- Body of an RJ45 keystone jack: clips into a panel, guides the plug, carries contacts and wire block.
- Axes, mm: x forward, z up, y from the middle.
- Panel: 1.5–1.6 thick, rear face x 19.1, opening 14.7 wide, z 1.05–20.35. Hand release under 30 N.
- Face: 14.5 x 16.0 at x 28.6, from z 1.3.
- Plug, IEC 60603-7: cavity 11.9 wide, z 5.1–11.9, x 20.0–28.6; tab below, slots 6.3 and 4.06 wide, catch 2.4 deep; 50 N pull.
- Board, from the rear: 1.0 thick, underside z 14.4, 12.8 wide to x 14.2, then 10.4 to x 19.8; edge hooks x 4.7–7.1, y ±7.05.
- Contact carrier beneath it: 9.4 wide, down to z 13.0.
- Eight 0.45 wires, 1.02 pitch: loops reach x 25.8, z 15.3; ends hook over radius 0.775 about x 18.99, z 9.13.
- Wire block, from below: 15.2 wide, seat z 10.1, base 12.1 wide, hooks x 7.6–9.4, z 11.5–12.8, y ±6.7; 120 N upward.
- V-0, low price, two moving side cores at most; 1,000,000 a year.

The price points to one ABS V0 moulding with the latch in it. The mould splits down the middle, so its halves form latch, ramp, stop pads and side windows. One side core makes the socket and the other the rear, including the space behind the tab catches.

The panel sits in a gap of about 1.7 mm. The latch is 12 mm wide, 1.02 mm thick and 6.15 mm from root to hook. Dropping the hook 0.7 mm takes about 3 x 2300 x 1.06 x 0.7 / 6.15³ = 22 N. A heel stops it after 1.0 mm; that far down, the root strains about 1.5 x 1.02 x 1.0 / 6.15² = 4.0%, and ABS yields at 2 to 3%. The 0.7 mm of a release already takes 2.8%, so in ABS the latch can stay bent and lose its hold on the panel. Before the part is made, its material must change to PC V0, which yields at about 6%; the release then takes about 23 N, still under 30, but the resin costs more.

The board slides in grooves under two ledges that take its upward load. Comb teeth 0.42 mm wide stand between the wires, with bevelled tops to lead them in. Ribs along the lower edges of the tray walls carry the 120 N stroke forward into the nose.

CAD program (FreeCAD, mm):

```python
"""Housing."""

import FreeCAD as App
import Part
from FreeCAD import Vector
from math import radians, sqrt, tan

DRAFT = 0.5
SHUT_OFF = 3  # lean of the edges along which the halves of a mould shut on each other
LEAN = tan(radians(SHUT_OFF))
WALL = 1.0
FACE = 28.6
NOSE_W, NOSE_H, NOSE_Z = 14.5, 16.1, 1.3  # keystone face, 16 high after draft
NOSE_TOP = NOSE_Z + NOSE_H
BEVEL_L, BEVEL_H, BROW_Z, BROW_STEP = 2.0, 0.8, 14.3, 0.15
FLANGE_W, FLANGE_REAR, FLANGE_FRONT = 16.0, 16.0, 18.0
PAD_X, PAD_LOW, PAD_HIGH = 19.1, 3.1, 14.0
CATCH_X, RAMP_L = 20.75, 2.7  # keystone: a panel of 1.5 or 1.6, no thicker, lies between the stops and the backs of hook and ramp
SEAT_Z = NOSE_Z - 0.25  # underside of the shoulder, which runs on to the ramp and sits on the panel's lower edge
TRAY_W, TRAY_L, TRAY_Z, TRAY_TOP = 15.2, 14.6, 10.1, 19.8
LATCH_W, LATCH_KNEE, LATCH_TIP, LATCH_NOSE, HOOK_H = 12.0, 19.7, 22.0, 0.5, 1.2
LATCH_T = 1.02  # leaves the least wall that fills, 0.9, at its drafted edges
OPENING_H, LATCH_PRELOAD = 19.3, 0.05  # keystone catch opening: the latch presses on its upper edge, and the hook laps it by 0.6
CROWN_L, CROWN_H = 3.5, SEAT_Z + OPENING_H + LATCH_PRELOAD - TRAY_TOP  # the latch is crowned across where it meets that edge
LATCH_ROOM, STOP_W = 1.0, 5.0  # a heel under the hook meets the nose 0.3 after the hook is free of the panel
PIP_X = 13.9
SOCKET_W, SOCKET_H, SOCKET_Z, SOCKET_DEPTH = 11.9, 6.8, 5.1, 8.6
TAB_WIDE, TAB_NARROW, TAB_STEP, TAB_DEEP, TAB_CATCH = 6.3, 4.06, 1.5, 2.7, 2.4
PITCH = 1.02
PLUG_STOP = FACE - SOCKET_DEPTH
ROOM_W, LEDGE_W, CORE_W, ROOF, BACK_WALL = 12.6, 11.6, 11.2, 1.3, 1.2
CHAMBER_W, CHAMBER_Z, CHAMBER_TOP, CHAMBER_END, VAULT_W = 9.8, 11.7, 16.45, 27.0, 9.1
RIB_X, RIB_ANGLE = 9.9, 19  # ribs that carry the punch-down stroke from the tray's walls into the nose
COMB_Z, COMB_W, COMB_H = 7.15, 8 * PITCH, 0.6
BOARD_T, BOARD_Z, BOARD_W, BOARD_REAR, BOARD_FRONT = 1.0, 14.4, 12.8, 1.5, 14.2
BARB_X = 4.7
BARB_L = 2.4
WIRE = 0.45  # IEC 60603-7: 0.45 to 0.495 wide
BEND_R, LOOP_R, LOOP_X, LOOP_Z = 1.0, 1.4, 24.2, 13.7
SLOPE = 21
BEAM = 6.5
GROOVE_W = 0.6  # in holder and comb; the springs lie free in it
BAND_Z = 8.3
NOTCH_STEP = 7.4
NOTCH_TO = 9.5
LOCK_Z = 11.5
LOCK_H = 1.3
LOCK_FROM, LOCK_TO = NOTCH_STEP + (LOCK_Z - BAND_Z) * LEAN, NOTCH_TO - (LOCK_Z - TRAY_Z) * LEAN


def span(x0, x1, y0, y1, z0, z1):
    """A box by its limits."""
    return Part.makeBox(x1 - x0, y1 - y0, z1 - z0, Vector(x0, y0, z0))


def block(x0, x1, y0, y1, z0, z1):
    """A rectangle by its limits, extruded from x0 to x1 with its sides leaning in."""
    y0, y1 = min(y0, y1), max(y0, y1)
    wires = []
    for x, lean in [(x0, 0), (x1, abs(x1 - x0) * tan(radians(DRAFT)))]:
        a, b, c, d = y0 + lean, y1 - lean, z0 + lean, z1 - lean
        wires.append(
            Part.makePolygon([Vector(x, a, c), Vector(x, b, c), Vector(x, b, d), Vector(x, a, d), Vector(x, a, c)])
        )
    return Part.makeLoft(wires, True, True)


def profile(points, y, inset):
    """A counter-clockwise outline in x and z, moved inward; a third number is the radius of a square corner."""
    corners = [Vector(p[0], y, p[1]) for p in points]
    stations = []
    for i, corner in enumerate(corners):
        a = (corner - corners[i - 1]).normalize()
        b = (corners[(i + 1) % len(corners)] - corner).normalize()
        tip = corner + Vector(-a.z - b.z, 0, a.x + b.x) * (inset / (1 + a.dot(b)))
        if len(points[i]) > 2:
            convex = a.x * b.z - a.z * b.x > 0
            r = points[i][2] - inset if convex else points[i][2] + inset
            stations.append((tip - a * r, tip + (b - a) * (r * (1 - sqrt(0.5))), tip + b * r))
        else:
            stations.append((tip, None, tip))
    edges = []
    for i, (start, middle, end) in enumerate(stations):
        edges.append(Part.makeLine(stations[i - 1][2], start))
        if middle is not None:
            edges.append(Part.Arc(start, middle, end).toShape())
    return Part.Wire(edges)


def drafted(points, width, angle=DRAFT):
    """Half of a profile's width, extruded from the middle with its sides leaning in."""
    inset = width / 2 * tan(radians(angle))
    return Part.makeLoft([profile(points, 0, 0), profile(points, -width / 2, inset)], True, True)


def outer_edges(solid):
    """Edges of the outermost face, from rear to front."""
    face = min(solid.Faces, key=lambda f: f.CenterOfMass.y)
    return sorted(face.Edges, key=lambda e: e.CenterOfMass.x)


def socket_room():
    """The plug's cavity and the stepped slot for its tab."""
    flare = SOCKET_DEPTH * tan(radians(DRAFT))
    room = block(
        FACE,
        PLUG_STOP,
        -SOCKET_W / 2 - flare,
        SOCKET_W / 2 + flare,
        SOCKET_Z - flare,
        SOCKET_Z + SOCKET_H + flare,
    )
    for width, depth in [(TAB_WIDE, TAB_STEP), (TAB_NARROW, TAB_DEEP)]:
        room = room.fuse(span(FACE - TAB_CATCH, FACE, -width / 2, width / 2, SOCKET_Z - depth, SOCKET_Z))
    return room


def comb():
    """Each spring lies on a round bed between two teeth, whose bevelled tops lead it in; its hooked toe slides down the back."""
    bed, tooth = BEND_R - WIRE / 2, PITCH - GROOVE_W

    def outline(r, width):
        box = Part.makeBox(7, width, 7, Vector(-BEAM - r, -width / 2, -LOOP_R - BEND_R + r - 7))
        return box.makeFillet(r, [e for e in box.Edges if abs(e.CenterOfMass.y) < width / 4])

    def place(shape):
        return shape.rotated(Vector(0, 0, 0), Vector(0, 1, 0), -SLOPE).translated(Vector(LOOP_X, 0, LOOP_Z))

    body = place(outline(bed, COMB_W))
    bevelled = outline(bed + COMB_H, tooth)
    bevelled = place(bevelled.makeChamfer(0.16, [e for e in bevelled.Edges if abs(e.CenterOfMass.y) > tooth / 4]))
    for i in range(-4, 5):
        body = body.fuse(bevelled.translated(Vector(0, i * PITCH, 0)))
    return body.common(span(FLANGE_REAR, PLUG_STOP, -COMB_W, COMB_W, COMB_Z, CHAMBER_Z))


def tray_room():
    """All that opens to the rear."""
    comb_x, tab_z, tab_x, tab_y = PLUG_STOP - BACK_WALL, SOCKET_Z - TAB_DEEP, FACE - TAB_CATCH, TAB_WIDE / 2 + 0.1
    ledge = BOARD_Z + BOARD_T + 0.2
    # tray, under the board
    room = block(0, FLANGE_REAR, -ROOM_W / 2, ROOM_W / 2, -1, BOARD_Z + BOARD_T / 2)
    # over the board, between two ledges that take the punch-down force
    over = block(0, TRAY_L - WALL, -LEDGE_W / 2, LEDGE_W / 2, BOARD_Z, TRAY_TOP - ROOF)
    over = over.makeFillet(
        0.4, [e for e in over.Edges if e.CenterOfMass.z > TRAY_TOP - 2 * ROOF and abs(e.CenterOfMass.y) > 1]
    )
    room = room.fuse(over)
    for start, end, half, low, high in [
        (0, BOARD_REAR + 0.05, ROOM_W / 2, BOARD_Z, TRAY_TOP - ROOF),  # seat of the block's rear wall
        (0, FLANGE_REAR, LEDGE_W / 2, BOARD_Z, ledge),  # way for the board's tongue
        (0, BOARD_FRONT + 0.1, BOARD_W / 2 + 0.25, BOARD_Z - 0.27, ledge),  # grooves for the board
        (0, CHAMBER_END, VAULT_W / 2, BOARD_Z, CHAMBER_TOP),  # over the springs, between two ledges that back the tongue
        (FLANGE_REAR, comb_x, CORE_W / 2, tab_z, BOARD_Z),  # core behind the back wall
        (FLANGE_REAR, CHAMBER_END, CHAMBER_W / 2, CHAMBER_Z, BOARD_Z),  # chamber for the contact holder
        (FLANGE_REAR, CHAMBER_END, CORE_W / 2, CHAMBER_Z + ROOF, ledge - 0.15),  # cored out over the ledges that guide the plug
        (FLANGE_REAR, tab_x, tab_y, tab_z, COMB_Z + 0.1),  # room for the plug's nose and tab
    ]:
        room = room.fuse(block(start, end, -half, half, low, high))
    for side in (-1, 1):  # cores in the thick corners beside the tab
        room = room.fuse(
            block(FLANGE_REAR, tab_x, side * (tab_y + WALL), side * CORE_W / 2, tab_z, SOCKET_Z - WALL)
        )
    room = room.fuse(span(comb_x, PLUG_STOP, -COMB_W / 2, COMB_W / 2, COMB_Z, BOARD_Z))
    # a rib along the lower edge of each wall, running out toward the rear
    rib = block(comb_x, RIB_X, COMB_W / 2 + 0.3, TRAY_W / 2, TRAY_Z + 0.05, CHAMBER_Z)
    run_out = ROOM_W / 2 - (comb_x - RIB_X) * tan(radians(RIB_ANGLE))
    corner = Part.makePolygon(
        [
            Vector(RIB_X, ROOM_W / 2, 0),
            Vector(RIB_X, run_out, 0),
            Vector(comb_x, run_out, 0),
            Vector(RIB_X, ROOM_W / 2, 0),
        ]
    )
    rib = rib.cut(Part.Face(corner).extrude(Vector(0, 0, TRAY_TOP)))
    return room.cut(rib).cut(rib.mirror(Vector(0, 0, 0), Vector(0, 1, 0))).cut(comb())


under, joint = TRAY_TOP - LATCH_T, FLANGE_FRONT - 1

# tray
tray = drafted(
    [
        (0, TRAY_Z),
        (joint, TRAY_Z),
        (joint, NOSE_TOP),
        (TRAY_L, NOSE_TOP, 0.6),
        (TRAY_L, TRAY_TOP),
        (0, TRAY_TOP),
    ],
    TRAY_W,
)
tray = tray.makeFillet(0.8, [max(outer_edges(tray), key=lambda e: e.CenterOfMass.z)])
tray = tray.makeFillet(0.2, [outer_edges(tray)[0]])

nose = drafted(
    [(joint, NOSE_Z), (FACE, NOSE_Z), (FACE, NOSE_TOP - BEVEL_H), (FACE - BEVEL_L, NOSE_TOP), (joint, NOSE_TOP)],
    NOSE_W,
)
nose = nose.makeFillet(0.45, outer_edges(nose)[1:])

# the face steps back above the socket
brow = drafted(
    [(FACE - BROW_STEP, BROW_Z), (FACE + 1, BROW_Z), (FACE + 1, NOSE_TOP), (FACE - BROW_STEP, NOSE_TOP)],
    2 * NOSE_W,
    -DRAFT,
)
nose = nose.cut(brow)

# shoulder, with its two panel stops
shoulder = drafted(
    [
        (FLANGE_REAR, SEAT_Z),
        (PAD_X, SEAT_Z, 0.4),
        (PAD_X, PAD_LOW, 0.4),
        (FLANGE_FRONT, PAD_LOW),
        (FLANGE_FRONT, PAD_HIGH),
        (PAD_X, PAD_HIGH, 0.4),
        (PAD_X, NOSE_TOP),
        (FLANGE_REAR, NOSE_TOP),
    ],
    FLANGE_W,
)
shoulder = shoulder.makeFillet(0.25, outer_edges(shoulder)[1:])
housing = tray.fuse(shoulder).fuse(nose)

# latch, and fixed ramp with the seat behind it
latch = drafted(
    [
        (TRAY_L - 1, under - 0.6),
        (TRAY_L, under - 0.6),
        (TRAY_L, under, 0.35),
        (LATCH_KNEE, under),
        (LATCH_TIP, TRAY_TOP - LATCH_NOSE),
        (LATCH_TIP, TRAY_TOP),
        (TRAY_L - 1, TRAY_TOP),
    ],
    LATCH_W,
)
hook = drafted(
    [
        (CATCH_X, TRAY_TOP - LATCH_NOSE),
        (LATCH_TIP, TRAY_TOP - LATCH_NOSE),
        (LATCH_TIP, TRAY_TOP),
        (CATCH_X, TRAY_TOP + HOOK_H),
    ],
    LATCH_W,
)
ramp = drafted(
    [
        (CATCH_X, 0),
        (CATCH_X + 0.3, 0),
        (CATCH_X + RAMP_L, NOSE_Z),
        (CATCH_X + RAMP_L, NOSE_Z + 0.5),
        (CATCH_X, NOSE_Z + 0.5),
    ],
    LATCH_W,
)
seat = drafted(
    [
        (FLANGE_FRONT, SEAT_Z),
        (CATCH_X + 0.75, SEAT_Z),
        (CATCH_X + 0.75, NOSE_Z + 0.5),
        (FLANGE_FRONT, NOSE_Z + 0.5),
    ],
    LATCH_W,
)
housing = housing.fuse(latch.fuse(hook)).fuse(ramp.fuse(seat))

# the crown runs out toward the latch's root and edges
crown = Part.makePolygon(
    [
        Vector(CATCH_X - CROWN_L, 0, TRAY_TOP - 0.05),
        Vector(CATCH_X, 0, TRAY_TOP - 0.05),
        Vector(CATCH_X + 0.1, 0, TRAY_TOP + CROWN_H),
        Vector(CATCH_X - 0.4, 0, TRAY_TOP + CROWN_H),
        Vector(CATCH_X - CROWN_L, 0, TRAY_TOP - 0.05),
    ]
)
fall = Vector(0, -LATCH_W / 2, -CROWN_H - 0.07).normalize() * (LATCH_W / 2)
housing = housing.fuse(Part.Face(crown).extrude(fall))

heel = drafted(
    [
        (LATCH_KNEE - 0.5, under),
        (CATCH_X, NOSE_TOP + LATCH_ROOM),
        (CATCH_X + 0.8, NOSE_TOP + LATCH_ROOM + 0.15),
        (LATCH_TIP - 0.1, TRAY_TOP - 0.2),
        (LATCH_KNEE - 0.5, TRAY_TOP - 0.2),
    ],
    STOP_W,
)
housing = housing.fuse(heel)

# windows for the hooks of board and block
for x0, x1, z0, z1 in [
    (BARB_X - 0.15, BARB_X + BARB_L + 0.4, BOARD_Z - 0.3, BOARD_Z + BOARD_T + 0.25),
    (LOCK_FROM - 0.15, LOCK_TO + 0.15, LOCK_Z - 0.15, LOCK_Z + LOCK_H + 0.1),
]:
    housing = housing.cut(span(x0, x1, -TRAY_W / 2, -ROOM_W / 2 + 0.2, z0, z1))

housing = housing.fuse(housing.mirror(Vector(0, 0, 0), Vector(0, 1, 0)))

# small pip on the roof
pip = Part.makeCone(0.7, 0.3, 0.2, Vector(PIP_X, 0, TRAY_TOP - 0.1))
housing = housing.fuse(pip)

result = housing.cut(socket_room()).cut(tray_room()).removeSplitter()
Part.show(result)
```
